Six small gears with crank pins drive the legs of a walking toy; 600,000 are needed a year. Heights are from the face on which the legs slide, up positive.

- Turns on a fixed 1.5 mm steel axle, whose top is at -0.15 mm.
- The axle stands in a boss of 1.7 mm radius, top at -2.3, widening by 0.25 mm of radius for each mm down. The floor round it is at -3.55.
- Driven at 8 mm centres by a 16-tooth pinion of module 0.4, which spans -3.25 to -1.75. The speed must fall by 1.5. The front two gears are instead driven from the middle two, at the same speed, by a 14-tooth idler at 7.6 mm centres, which spans -3.25 to -1.85.
- Above that pinion, on the same centre, turns a ring of 4.6 mm radius, from -1.75 to -0.35.
- Drives a leg 2.3 mm thick, which lies on the datum face, with a throw of 2.2 mm. The leg's eye takes a 1.8 mm pin and has a 0.2 mm chamfer underneath.
- Up to 1,500 rpm, greased; 10 N mm if a leg jams.

A ratio of 1.5 from 16 teeth gives 24 teeth and a 9.6 mm pitch circle, which also suits the 8 mm centres. Gear, hub and crank pin are one acetal moulding, since acetal slides well on steel and against the leg.

The teeth are 1.4 mm wide and stop 0.1 mm under the neighbour's ring. Above them the hub has to pass that ring: 8 - 4.6 - 0.25 leaves a radius of 3.15 mm. A 1.8 mm pin at 2.2 mm throw reaches 3.1, so it just fits.

The underside is hollowed 1 mm deep to sink over the boss. That holds the axle close under the load and still leaves about 2.1 mm of bore on it. In a jam the pin carries 10/2.2 = 4.5 N. At mid-leg this bends its root with about 9 MPa, which acetal bears easily.

The gate sits in a 0.3 mm well underneath, so its stub can't touch the floor.

CAD program (CadQuery, mm):

```python
"""Crank gear. Hollow underneath, so that the boss holds the axle close under the load.
z = 0 lies 1.05 mm below the face on which the legs slide."""

from math import acos, cos, degrees, pi, radians, sin, tan
import cadquery as cq

GAP = 0.1  # running gap between faces
GEAR_PLAY = 0.07  # of the bore on its axle, in diameter; it sets the gear's mesh
LEAD_IN = 0.2
TIP_ROOM = 0.25  # round a gear's teeth
MODULE, PRESSURE_ANGLE, BACKLASH = 0.4, 20, 0.08
CRANK_TEETH = 24
PINION_TEETH = 16
WHEEL_TIP = 4.6
FACE = 1.4  # width of the teeth
SPUR_W, CRANK_SEAT_W = -2.2, -1.2  # underside of the spur gears; a crank gear is hollow up to its seat
THROW, CRANK_PIN_D = 2.2, 1.8
CRANK_HUB_R = MODULE * (CRANK_TEETH + PINION_TEETH) / 2 - WHEEL_TIP - TIP_ROOM
AXLE_D = 1.5
AXLE_BOSS_R = 1.7
AXLE_BORE = AXLE_D + GEAR_PLAY
ARM = 2.3
SILL_W = 1.05
GATES = {"Crank gear": ((-3.2, 0), 0.6)}
WELL_DEPTH, WELL_MARGIN = 0.3, 0.3


def polar(r, angle):
    return r * cos(radians(angle)), r * sin(radians(angle))


def bore(d, z, lead=0.15):
    """A hole between two z, with a lead-in at the first."""
    way = 1 if z[1] > z[0] else -1
    return (
        cq.Workplane("XZ")
        .polyline([(0, z[0]), (d / 2 + lead, z[0]), (d / 2, z[0] + way * lead), (d / 2, z[1]), (0, z[1])])
        .close()
        .revolve(360, (0, 0, 0), (0, 1, 0))
    )


def gate_well(name, face, up):
    """The well round a piece's gate, in a face that looks up (1) or down (-1)."""
    (x, y), d = GATES[name]
    r, height = d / 2 + WELL_MARGIN, GAP + WELL_DEPTH
    return cq.Workplane(
        obj=cq.Solid.makeCone(
            r + height * tan(radians(15)), r, height, cq.Vector(x, y, face + up * GAP), cq.Vector(0, 0, -up)
        )
    )


def toothed(module, teeth, z):
    """An involute gear between two z, with a tooth on +x."""
    pitch, pressure = module * teeth / 2, radians(PRESSURE_ANGLE)
    base, root, tip = pitch * cos(pressure), pitch - module * 1.25, pitch + module
    thickness = module * pi / 2 - BACKLASH / 2

    def half(r):
        roll = acos(min(1, base / r))
        return degrees(thickness / (2 * pitch) + tan(pressure) - pressure - tan(roll) + roll)

    outline = cq.Workplane("XY", origin=(0, 0, z[0])).moveTo(*polar(root, -half(root)))
    for k in range(teeth):
        turn = 360 * k / teeth
        rising, falling = (
            [polar(r, turn + s * half(r)) for r in (root, base, (base + tip) / 2, tip)] for s in (-1, 1)
        )
        if k:
            outline = outline.lineTo(*rising[0])
        outline = (
            outline.lineTo(*rising[1])
            .threePointArc(rising[2], rising[3])
            .lineTo(*falling[3])
            .threePointArc(falling[2], falling[1])
            .lineTo(*falling[0])
        )
    return outline.close().extrude(z[1] - z[0])


hollow = CRANK_SEAT_W - SPUR_W
r, top = CRANK_PIN_D / 2, ARM - 0.05
crank_pin = (
    cq.Workplane("XZ")
    .polyline([(0, 0), (r + 0.15, 0), (r, 0.2), (r, top - LEAD_IN), (r - LEAD_IN, top), (0, top)])
    .close()
    .revolve(360, (0, 0, 0), (0, 1, 0))
    .intersect(cq.Workplane("XY").center(-THROW, 0).circle(CRANK_HUB_R).extrude(ARM))
)
hub = cq.Workplane("XY", origin=(0, 0, SPUR_W + FACE)).circle(CRANK_HUB_R).extrude(SILL_W - SPUR_W - FACE)
recess = cq.Workplane(
    obj=cq.Solid.makeCone(AXLE_BOSS_R + 0.2 + hollow / 4, AXLE_BOSS_R + 0.2, hollow, cq.Vector(0, 0, SPUR_W))
)
gear = (
    toothed(MODULE, CRANK_TEETH, (SPUR_W, SPUR_W + FACE))
    .union(hub)
    .union(crank_pin.translate((THROW, 0, SILL_W)))
    .cut(recess)
    .cut(bore(AXLE_BORE, (CRANK_SEAT_W, SILL_W)))
    .cut(gate_well("Crank gear", SPUR_W, -1))
)

result = gear
```
